Background: a spring balancer helps to hold up a robot's lower arm. This rod links the piston, on which the springs press, to an eye on the arm.

Requirements:

- Pull of 19 kN with the arm upright and 42 kN at full lean; never a push.
- A side load of 1.3 kN at the piston at full lean, 200 mm from the middle of the nearer bush.
- It slides through 156 mm in two dry PTFE-lined bushes, one at each end of a guide tube. They measure 45 mm inside there; the outer one closes by 0.02 mm as the tube is pressed into the housing.
- From the piston's seat to the floor of the eye's socket is 681.5 mm. The piston's bore is 45.1 mm and the socket's is 45.25 mm.
- An M20 screw of class 12.9 comes through the piston, and an M20 stud stands in the eye. Each reaches 32 mm into the rod.
- The outer end is exposed to cardboard dust.
- 150 pieces a year.

Both neighbours offer M20 threads on the rod's axis, so a bar tapped at each end joins them. It is sawn from bright 42CrMo4 bar, faced square to 681.5 mm, because both ends are seats, and tapped M20, 40 mm deep.

With sharp edges, the outer end would cut the PTFE lining as it is pushed through both bushes, with less than 0.1 mm of play. So each end has a chamfer 2 mm long, at 20 degrees to the axis, with its edges rounded. The tip is then about 43.5 mm across.

A plain round would also have nothing to hold it by. Its M20 threads must be tightened with more than about 150 N m to outdo the pull of 42 kN, and jaws on the round would slip or mar it. So it has two flats, 41 mm across and 20 mm long, that start 15 mm from the outer end; there they stay outside the bushes in service. They do pass through both bushes when the rod is fitted, so they lie in a waist turned to 44 mm. It keeps their edges about 0.45 mm under the surface that meets the lining.

The screw is the narrowest section in the pull: 42 kN on 245 mm² is 171 MPa, easy for class 12.9. Round the thread the rod keeps about 1,170 mm² between the flats, or 36 MPa. The side load bends it with 1.3 kN x 200 mm, about 29 MPa.

The diameter follows from the bushes. At 44.91 mm the rod has 0.07 mm of play in the outer bush once it has closed, and 0.09 mm in the inner one. Its surface is ground, because a rough rod would wear the dry bushes. It has no hard coating, so wear from dust is to be tested. With no shoulder standing out, the whole length can be ground in one pass.

The model, in OpenSCAD:

```openscad
// Balancer rod.

$fn = 96;

SHOULDER_X = 320;
SHOULDER_Z = 780;
POSE_2 = -8.5;
STOCK = 4;
RECESS = 5;  // depth of a pilot's recess
PITCH = 2.5;
TRUNNION_X = -330;
TRUNNION_Z = 612;
CRANK_R = 150;
PISTON_X = -273;
PISTON_T = 25;
ROD_D = 45;
EYE_NECK = 95;
ROD_PLAY = 0.09;  // the guide closes by 0.02 as it is pressed in

function polar(radius, angle, u = 0, v = 0) = [u + radius * cos(angle), v + radius * sin(angle)];

// The direction from a to b, in degrees.
function bearing_of(a, b) = atan2(b[1] - a[1], b[0] - a[0]);

CRANK = polar(CRANK_R, bearing_of([SHOULDER_X, SHOULDER_Z], [TRUNNION_X, TRUNNION_Z]));
CRANK_NOW = polar(CRANK_R, bearing_of([0, 0], CRANK) - POSE_2, SHOULDER_X, SHOULDER_Z);
EYE_X = norm(CRANK_NOW - [TRUNNION_X, TRUNNION_Z]);
ROD_X = PISTON_X + PISTON_T;
ROD_LENGTH = EYE_X - EYE_NECK + RECESS - ROD_X;

MOUTH = 1.5;  // holes start this far above their face
POINT = tan(20);  // drill point of 140 degrees, by radius
ARC_STEPS = 8;

function unit(v) = v / norm(v);
function xy(p) = [p[0], p[1]];

// The points of one corner [u, v, radius], between its neighbours.
function rounded(before, corner, after) =
    let (
        at = xy(corner),
        radius = corner[2],
        a = unit(xy(before) - at),
        b = unit(xy(after) - at),
        half = acos(a * b) / 2,
        centre = at + unit(a + b) * radius / sin(half),
        start = bearing_of(centre, at + a * radius / tan(half)),
        sweep = -sign(cross(a, b)) * (180 - 2 * half)
    )
    [for (i = [0:ARC_STEPS]) polar(radius, start + sweep * i / ARC_STEPS, centre[0], centre[1])];

// A polygon of corners [u, v], or [u, v, radius] where it is rounded.
module outline(corners) {
    n = len(corners);
    polygon([
        for (i = [0:n - 1])
            each len(corners[i]) == 2
                ? [corners[i]]
                : rounded(corners[(i + n - 1) % n], corners[i], corners[(i + 1) % n])
    ]);
}

module oblong(width, height, radius) {
    offset(r = radius)
        square([width - 2 * radius, height - 2 * radius], center = true);
}

// A tapped hole down from z = 0, with the drill's point below the thread.
module tapped(size, depth, pitch) {
    d = size - pitch;
    drill_depth = depth + 2 * pitch;
    rotate_extrude()
        polygon([
            [0, -drill_depth - d / 2 * POINT], [d / 2, -drill_depth],
            [d / 2, -depth], [size / 2, -depth],
            [size / 2, MOUTH], [0, MOUTH]
        ]);
}

ROD_R = (ROD_D - ROD_PLAY) / 2;
CHAMFER_L = 2;
TIP_R = ROD_R - CHAMFER_L * tan(20);  // the chamfer leads the rod into its bushes
// for a spanner: across, along, and their middle
FLATS_W = 41;
FLATS_L = 20;
FLATS_Z = ROD_LENGTH - 25;
// the waist keeps the flats' edges off the bushes' lining
WAIST_R = 22;
WAIST_HALF = 11;
BALANCER_ROD_PROFILE = [
    [0, 0], [TIP_R, 0, 0.5], [ROD_R, CHAMFER_L, 2],
    [ROD_R, FLATS_Z - WAIST_HALF - 2, 2], [WAIST_R, FLATS_Z - WAIST_HALF],
    [WAIST_R, FLATS_Z + WAIST_HALF], [ROD_R, FLATS_Z + WAIST_HALF + 2, 2],
    [ROD_R, ROD_LENGTH - CHAMFER_L, 2], [TIP_R, ROD_LENGTH, 0.5], [0, ROD_LENGTH]
];

difference() {
    rotate_extrude()
        outline(BALANCER_ROD_PROFILE);

    // spanner flats
    for (side = [0, 1])
        mirror([0, side, 0])
            translate([0, FLATS_W / 2, FLATS_Z])
                rotate([-90, 0, 0])
                    linear_extrude(height = STOCK)
                        oblong(40, FLATS_L, 5);

    // ends
    rotate([180, 0, 0])
        tapped(20, 40, PITCH);
    translate([0, 0, ROD_LENGTH])
        tapped(20, 40, PITCH);
}
```
